- Closes the battery bay in a floor robot's underside and carries the pack. It is opened every year or two with a small cross-head driver.
- Datum: the bay's centre, seen in plan; x along the pack.
- Pack: 75 x 37 mm, 195 g, lying directly on the part; allow 6 N when the robot is set down hard.
- Bay: 76 x 38.4 mm. A foam pad under its roof, 2 mm thick and pressed to 1.4 mm, pushes the pack down on the part.
- Chassis recess round the bay: 110 x 42.2 mm with 3.2 mm corners, 2 mm deep, its centre at x -6.8.
- Screw bosses for 2.2 mm thread-forming screws, level with the recess's bottom: (-57.1, 0) and (43.5, -12.5). Screw heads are 4.2 mm across and 1.8 high.
- The floor is 9 mm below the chassis; sills and carpet pass under it.
- Dust and damp. 60,000 a year.

Nothing on this face should catch on a sill, so the door is a flat ABS plate, 2 mm thick, that lies flush in its recess. It is 109.6 x 41.8 mm, with 0.2 mm of gap all round.

Only the two screws hold it against the pack's weight. Over the 100.6 mm between them, 6 N spread along the pack gives about 93 N mm. The plate's modulus is 41.8 x 2² / 6 = 28 mm³, or 27 mm³ with its lower edges chamfered, so the stress is 3.4 MPa. Under the pack's own 1.9 N it sags about half a millimetre. The foam can push it 0.1 mm further before it is slack, and creep can double the sag over the years. That is little against the 9 mm to the floor, so I leave ribs off, but the door's edges then stand up to 1 mm below the belly, where a sill would catch them if they were square. So a 1.2 mm chamfer runs round the lower edge: with the door 1 mm down, its slope still begins 0.2 mm inside the recess, and a sill rides over it.

The screw holes are 2.5 mm. Heads 1.8 mm high, in flat seats sunk by 0.8 mm to leave 1.2 mm of plastic, would stand 1 mm below the belly, where a sill can catch them. So I change to countersunk screws of the same thread, whose heads lie flush in 90-degree seats 4.4 mm across. The seats are 0.95 mm deep, and 1.05 mm of straight hole remains beyond them. The screws are 6.5 mm long with their heads, and reach 4.5 mm into the bosses. Their cones wedge the plastic apart, so they are driven no more than snug. The plate moulds in a simple two-part tool without slides.

The model, in FreeCAD:

```python
"""Battery door. The origin is the robot's centre, so the bay's centre lies at (-24, -80.5); z = 0 is the underside."""

import FreeCAD as App
import Part
from FreeCAD import Vector

THIN = 2.0
BATTERY_Y = -80.5
BATTERY_BAY = (76, 38.4)
DOOR_SCREWS = ((-81.1, -80.5), (19.5, -93))
CLEAR = {2.2: 2.5, 2.6: 2.9, 2.9: 3.3}


def rod(x, y, z0, z1, d):
    return Part.makeCylinder(d / 2, abs(z1 - z0), Vector(x, y, min(z0, z1)))


def door_blank():
    (x0, _), (x1, _) = DOOR_SCREWS
    width, depth = x1 - x0 + 9, BATTERY_BAY[1] + 3.4
    box = Part.makeBox(width, depth, THIN, Vector((x0 + x1 - width) / 2, BATTERY_Y - depth / 2, 0))
    return box.makeFillet(3, [e for e in box.Edges if abs(e.CenterOfMass.z - THIN / 2) < 0.01])


part = door_blank()
part = part.makeChamfer(1.2, [e for e in part.Edges if e.CenterOfMass.z < 0.01])  # sills ride over it when the door sags
for x, y in DOOR_SCREWS:
    part = part.cut(rod(x, y, 0, THIN, CLEAR[2.2]))
    part = part.cut(Part.makeCone(2.2, 1, 1.2, Vector(x, y, 0)))  # a 90-degree seat, 4.4 across

result = part
Part.show(result)
```
